- Role: carries two friction linings in a spring-applied holding brake and passes their torque to a splined hub.
- Linings: rings 34 mm outside, 29 mm inside, 0.9 mm thick with adhesive, one bonded to each side. Over both, the disc must measure 3.6 mm, within 0.02 mm.
- Hub: 22 teeth, module 1, 30 degrees, 23 mm outside, 20.5 mm at the roots. Its full teeth end 0.3 mm behind the carrier's front lining seat.
- Front neighbour: a fixed plate with a 28 mm bore, against the front lining. Rear neighbour: a flat armature against the other.
- Three sleeves stand round the disc, nearest point at 18 mm radius.
- Torque 2.0 N m, up to 8,000 rpm released, lining at up to 150 °C.
- Needed: 10,000 a year.

From 3.6 mm overall, two linings of 0.9 mm leave a rim of 1.8 mm. That is too short for a spline, and the hub's full teeth end just behind the rim's front face. So a 4 mm boss reaches forward through the fixed plate. At 26.8 mm it clears the 28 mm bore by more than 0.5 mm a side.

About 3.5 mm of full spline engages. The torque is 182 N at the pitch radius, spread over 22 × 0.9 × 3.5 = 69 mm², or about 3 MPa if all teeth share. Phenolic stands that and the heat, and it keeps the disc light.

The disc is pressed and cured in a shut mould. The lining seats are then turned, since they set the brake's gap, and the spline is broached. Steps 28.6 mm across and 0.4 mm high centre the linings. A cone at the boss's mouth leads the hub in. The 34 mm rim clears the sleeves by 1 mm.

The part in build123d (millimetres):

```python
"""Friction disc. The carrier of the two linings. It floats on the hub's spline."""

import math
from build123d import *

DRAFT = 1
DISC_D = 34
DISC_RIM_T = 1.8
DISC_STEP_D, DISC_STEP_H, DISC_BOSS_D, DISC_BOSS_L, DISC_BOSS_R = 28.6, 0.4, 26.8, 4, 0.8  # the steps centre the linings
SPLINE_TEETH = 22
SPLINE_MODULE = 1
SPLINE_ANGLE = 30
DISC_SPLINE = (21.2, 23.5)


def polar(radius, degrees):
    return radius * math.cos(math.radians(degrees)), radius * math.sin(math.radians(degrees))


def lean(height, degrees):
    return height * math.tan(math.radians(degrees))


def half_section(*points):
    """The sketch of a round piece, from (radius, z) corners."""
    with BuildSketch(Plane.XZ) as sketch:
        Polygon(*points, align=None)
    return sketch.sketch


def spline_outline(minor, major, play=0):
    """The involute spline, with a tooth on +y."""
    pitch = SPLINE_MODULE * SPLINE_TEETH / 2
    pressure = lambda r: math.acos(pitch * math.cos(math.radians(SPLINE_ANGLE)) / r)
    involute = lambda r: math.tan(pressure(r)) - pressure(r)
    half = lambda r: math.degrees((math.pi * SPLINE_MODULE / 2 - play) / 2 / pitch + involute(pitch) - involute(r))
    radii = (minor / 2, (minor + major) / 4, major / 2)
    with BuildSketch() as outline:
        with BuildLine():
            for k in range(SPLINE_TEETH):
                tooth, following = (90 + 360 * n / SPLINE_TEETH for n in (k, k + 1))
                rising = ThreePointArc(*[polar(r, tooth - half(r)) for r in radii])
                falling = ThreePointArc(*[polar(r, tooth + half(r)) for r in reversed(radii)])
                ThreePointArc(rising @ 1, polar(major / 2, tooth), falling @ 0)
                ThreePointArc(falling @ 1, polar(minor / 2, (tooth + following) / 2), polar(minor / 2, following - half(minor / 2)))
        make_face()
    return outline.sketch


def disc_section(bore, stock=0):
    """(radius, z) round the disc, with the rim's front face at z = 0: lead-in, boss, step, rim, step."""
    boss, step, rim, mouth = DISC_BOSS_D / 2, DISC_STEP_D / 2 + stock, DISC_D / 2, DISC_SPLINE[1] / 2 + 0.2
    back, nose = DISC_RIM_T + DISC_STEP_H, -DISC_BOSS_L
    return [(bore / 2, nose + lean(mouth - bore / 2, 30)), (mouth, nose), (boss - lean(DISC_BOSS_L - DISC_STEP_H, DRAFT), nose), (boss, -DISC_STEP_H), (step, -DISC_STEP_H), (step, -stock), (rim, -stock),
            (rim, DISC_RIM_T + stock), (step, DISC_RIM_T + stock), (step, back), (bore / 2, back)]


def round_disc(*section):
    """The disc before it is broached, with a fillet at the root of its boss."""
    with BuildPart() as disc:
        revolve(half_section(*section), Axis.Z)
        fillet(disc.edges().filter_by(GeomType.CIRCLE).filter_by(lambda e: abs(e.radius - DISC_BOSS_D / 2) < 0.01), DISC_BOSS_R)
    return disc.part


with BuildPart() as disc:
    add(round_disc(*disc_section(DISC_SPLINE[0] - 1)))
    extrude(spline_outline(*DISC_SPLINE), amount=2 * DISC_BOSS_L, both=True, mode=Mode.SUBTRACT)

result = disc.part
```
